A rice planter's rotor is a closed gear case that turns at 275 rpm and carries two planting arms. This is its inner half.

Datum: the joint face and the rotor's axis; x runs toward one arm.

- The other half's rim has a radius of 35.5 mm about x = ±90. Its four M5 screws enter at (±67, ±40).
- A sealed bearing 30 x 42 x 7 sits on the axis, and bearings 10 x 19 x 5 at x = ±90. All start 14 mm from the joint. The arms' shafts end 21 mm from it.
- Three gears, 50 mm across, sit at x = −45, 0 and 45, from 3 to 13 mm deep. The middle one is held still, and the rotor turns round it. The outer two run on fixed 8 mm pins, which also align the halves.
- The middle gear's 30 mm hub leaves through this half.
- Fixed bolts stand 30 mm from the joint.
- A blocked arm loads the rotor with 90 N m. At its lowest point an arm's needle reaches 195 mm below the axis, and moves 84 mm per radian of the rotor.
- Filled with grease, in mud.
- 1,800 a year.

Gears need true centres, a spinning part should be light, and 1,800 a year repay a steel die. Together they give a gravity die casting in A356, machined only where something fits.

The shell has 3 mm walls and 2° of draft. It is 24 mm deep, 6 mm short of the fixed bolts. Inside, bosses rise from the floor to carry the bearings and pins. The pin bosses stop 0.3 mm short of the gears.

The joint face, three bearing seats and two pin holes are cut in one set-up. The pin holes are held within 0.02 mm, because they set the gear mesh and align both halves. The seats are 0.01 mm under the bearings' size, so the rings are pressed in.

A stone that stops a needle at its lowest point takes 90 / 0.084 = 1,071 N. At 195 mm that holds the rotor back with 209 N m, so 119 N m must come from the middle gear: 5.3 kN on its teeth, at a pitch radius of 22.5 mm. The outer gear passes about as much on to the arm, so its pin carries 10.6 kN, half of it in this half. The pin ends 1 mm below the surface, so it bears on 8 x 9.7 mm. That is 68 MPa, which the aluminium carries.

The centre is open for the gear's hub, with a shoulder behind its bearing. The arm bearings sit in blind seats, so grease stays in.

CAD program (build123d, mm):

```python
"""Inner rotor case."""

import math
from functools import cache
from build123d import *

BEARINGS = {"6800": (10, 19, 5), "6005": (25, 47, 12), "6806": (30, 42, 7), "6006": (30, 55, 13), "6008": (40, 68, 15), "NJ1008": (40, 68, 15), "DAC4074": (40, 74, 40)}
SEAT = {name: round(size[1] - (0.02 if size[1] > 45 else 0.01), 2) for name, size in BEARINGS.items()}  # ISO 286 N7 in aluminium, M7 for the thin rings
LEAD_IN = 0.5
CAST_DRAFT = 2
DIE_DRAFT = 2
GEAR_CENTRES = 45
ARM_RADIUS = 2 * GEAR_CENTRES
ROTOR_SPLIT, ROTOR_HALF, ROTOR_R, ROTOR_WALL = 91, 24, 35.5, 3
SPUR_Z = 78
ROTOR_EARS = [(x, y) for x in (-67, 67) for y in (-40, 40)]
IDLER_PINS, ARM_SHAFTS = [(-GEAR_CENTRES, 0), (GEAR_CENTRES, 0)], [(-ARM_RADIUS, 0), (ARM_RADIUS, 0)]
ADD = Mode.ADD
CUT = Mode.SUBTRACT
X = Vector(1, 0, 0)
Z = Vector(0, 0, 1)
ORIGIN = [(0, 0)]


def sin(angle):
    return math.sin(math.radians(angle))


def cos(angle):
    return math.cos(math.radians(angle))


def tan(angle):
    return math.tan(math.radians(angle))


def polar(r, angle, about=(0, 0)):
    return (about[0] + r * cos(angle), about[1] + r * sin(angle))


def outline(corners):
    """A face through corners (x, y) or (x, y, radius)."""
    edges, ends = [], []
    for before, here, after in zip(corners[-1:] + corners[:-1], corners, corners[1:] + corners[:1]):
        p = Vector(*here[:2])
        a, b = ((Vector(*q[:2]) - p).normalized() for q in (before, after))
        r, half = here[2] if len(here) > 2 else 0, a.get_angle(b) / 2
        ends.append((p + a * r / tan(half), p + b * r / tan(half)))
        if r:
            edges.append(Edge.make_three_point_arc(ends[-1][0], p + (a + b).normalized() * (r / sin(half) - r), ends[-1][1]))
    edges += [Edge.make_line(a[1], b[0]) for a, b in zip(ends, ends[1:] + ends[:1]) if (a[1] - b[0]).length > 1e-6]
    return upward(Face(Wire(edges)))


def upward(face):
    return face if face.normal_at().Z > 0 else -face


def disc(d, at=(0, 0)):
    return Face(Wire.make_circle(d / 2, Plane((*at, 0))))


def hull(lobes, grow=0):
    """The face that a band round the circles (x, y, r) encloses; they are listed anticlockwise."""
    if len(lobes) == 1:
        return disc(2 * (lobes[0][2] + grow), lobes[0][:2])
    pairs = list(zip(lobes, lobes[1:] + lobes[:1]))
    normals = [math.degrees(math.atan2(b[1] - a[1], b[0] - a[0]) - math.acos((a[2] - b[2]) / math.dist(a[:2], b[:2]))) for a, b in pairs]
    edges = []
    for k, (a, b) in enumerate(pairs):
        wrap = (normals[k] - normals[k - 1]) % 360
        edges.append(Edge.make_three_point_arc(*(polar(a[2] + grow, normals[k] - wrap * f, a) for f in (1, 0.5, 0))))
        edges.append(Edge.make_line(polar(a[2] + grow, normals[k], a), polar(b[2] + grow, normals[k], b)))
    return upward(Face(Wire(edges)))


def prism(face, z0, z1, mode=ADD, draft=0, on=Plane.XY):
    """Extrudes a sketch from z0 to z1 above a plane; with draft it narrows toward z1."""
    sketch = face if z1 > z0 else -face
    reach = Z * (z1 - z0)
    solid = Solid.extrude_taper(sketch, reach, draft) if draft else Solid.extrude(sketch, reach)
    if draft and solid.center().dot(reach) < 0:
        solid = solid.mirror(Plane.XY)
    solid = (on.location if isinstance(on, Plane) else on) * Pos(0, 0, z0) * solid
    if mode != Mode.PRIVATE:
        add(solid, mode=mode)
    return solid


def bosses(d, points, z0, z1, mode=ADD, draft=0, on=Plane.XY):
    """Round bosses, d across at z0."""
    end = d / 2 - abs(z1 - z0) * tan(draft)
    planes = [Plane((*p, z0), X, Z * (z1 - z0)) for p in points]
    solids = [Solid.make_cone(d / 2, end, abs(z1 - z0), p) if draft else Solid.make_cylinder(d / 2, abs(z1 - z0), p) for p in planes]
    add([(on.location if isinstance(on, Plane) else on) * s for s in solids], mode=mode)


def holes(d, points, z0, z1, on=Plane.XY):
    bosses(d, points, z0, z1, CUT, on=on)


def spun(profile, mode=ADD, points=ORIGIN, on=Plane.XY):
    """Revolves a section of corners (r, z) about the plane's normal at each point."""
    solid = Solid.revolve(Plane.XZ * outline(profile), 360, Axis.Z)
    add([(on.location if isinstance(on, Plane) else on) * Pos(*p) * solid for p in points], mode=mode)


def seats(d, points, z0, z1, on=Plane.XY):
    """Bored seats with a lead-in at z0 and a shoulder at z1."""
    s = math.copysign(LEAD_IN, z1 - z0)
    spun([(0, z0), (d / 2 + LEAD_IN, z0), (d / 2, z0 + s), (d / 2, z1), (0, z1)], CUT, points, on)


def room(face, z0, z1, radius=3, mode=CUT, draft=CAST_DRAFT):
    """A drafted hollow (or body) whose far edge is rounded."""
    solid = prism(face, z0, z1, Mode.PRIVATE, draft)
    add(solid.fillet(radius, solid.edges().group_by(Axis.Z)[-1]), mode=mode)


def rotor_casting(hubs, stock=0):
    """Half a rotary case, open at z = 0; hubs: (d, points, height of the face)."""
    lobes = [(*p, ROTOR_R) for p in ARM_SHAFTS]
    grow, floor = stock * tan(DIE_DRAFT), ROTOR_HALF - ROTOR_WALL
    with BuildPart() as p:
        prism(hull(lobes, grow), -stock, ROTOR_HALF, draft=DIE_DRAFT)
        fillet(p.edges().group_by(Axis.Z)[-1], 4)
        bosses(15 + 2 * grow, ROTOR_EARS, -stock, 10, draft=DIE_DRAFT)
        room(hull(lobes, grow - ROTOR_WALL), -stock, floor, 1.5)
        for d, points, face in hubs:
            bosses(d, points, floor, face, draft=3)
    return p.part


def inner_rotor_casting(stock=0):
    face = ROTOR_SPLIT - SPUR_Z
    with BuildPart() as p:
        add(rotor_casting([(50, ORIGIN, face + 1), (16, IDLER_PINS, face + 0.3), (27, ARM_SHAFTS, face + 1)], stock))
        bosses(37, ORIGIN, face + 1, ROTOR_HALF, CUT, 3)
        bosses(15, ARM_SHAFTS, face + 1, ROTOR_HALF - 2.5, CUT, 4)
    return p.part


@cache
def make_inner_rotor_case():
    face = ROTOR_SPLIT - SPUR_Z + 1
    with BuildPart() as p:
        add(inner_rotor_casting())
        seats(SEAT["6806"], ORIGIN, face, face + BEARINGS["6806"][2])
        seats(SEAT["6800"], ARM_SHAFTS, face, face + BEARINGS["6800"][2])
        holes(8, IDLER_PINS, 0, ROTOR_HALF)
        holes(5, ROTOR_EARS, 0, 10)
    return p.part


result = make_inner_rotor_case()
```
